The front caster of a robotic mower needs a swivel stem and a wheel axle. I want one part for both, 60,000 a year, that lives in wet grass.

As the stem, measure up from the underside of the fork's crown. The crown is 10.5 mm thick with a 7.91 mm hole, and the stem must not turn in it. Above it the stem runs in two plastic bushes of 8.12 mm bore, from 10.5 to 35.3 mm. It must be free to drop 8 mm when the nose is lifted, then be held. A magnet 3 mm thick sits on its upper end, under a cap whose inside is at 50.5 mm.

As the axle, it crosses the fork, 43 mm over its cheeks, which have the same 7.91 mm holes. The wheel turns on it with an 8.3 mm bore.

Design load: 170 N sideways at the wheel's axle, 47 mm below the first bush.

The stem needs 35.3 mm up to the top of the bushes plus 8 of drop, so 43.3 mm from head to clip. The axle needs the fork's 43 mm and a little play. One grip length of 43.3 mm therefore serves both.

The worst bending is in the stem at the lower bush: 170 x 47 = 8,000 N mm on an 8 mm round, or about 160 MPa. Soft 304 stainless yields near 200 and gains strength when worked cold, and it doesn't rust in wet grass.

At this number I head it cold from 8 mm wire. The head, 12 mm across and 2 thick, bears on the fork. A short knurl under it bites into the 7.91 mm hole, so the pin can't turn there.

At the other end a rolled groove, 7 mm across and 0.95 wide, takes a standard clip. The pin is 46 mm long. With the magnet that makes 49, which stays clear of the cap.

The part in build123d (millimetres):

```python
"""Caster pin. Serves as stem and as axle; it is knurled under the head, but the knurl is not drawn."""

from build123d import *

PIN_D, PIN_HEAD, PIN_GRIP, PIN_L, PIN_GROOVE = 8, (12, 2), 43.3, 46, (7, 0.95)  # groove for DIN 6799 7


def section(points):
    """A sketch (radius, height) to revolve about Z."""
    return Face(Wire.make_polygon([(r, 0, z) for r, z in points]))


def caster_pin_section():
    (d, h), r = PIN_HEAD, PIN_D / 2
    return [(0, -h), (d / 2 - 0.5, -h), (d / 2, 0.5 - h), (d / 2, 0), (r, 0), (r, PIN_L - 0.5), (r - 0.5, PIN_L), (0, PIN_L)]


(groove, width), r = PIN_GROOVE, PIN_D / 2
with BuildPart() as pin:
    revolve(section(caster_pin_section()), Axis.Z)
    revolve(section([(groove / 2, PIN_GRIP), (r, PIN_GRIP), (r, PIN_GRIP + width), (groove / 2, PIN_GRIP + width)]), Axis.Z, mode=Mode.SUBTRACT)

result = pin.part
```
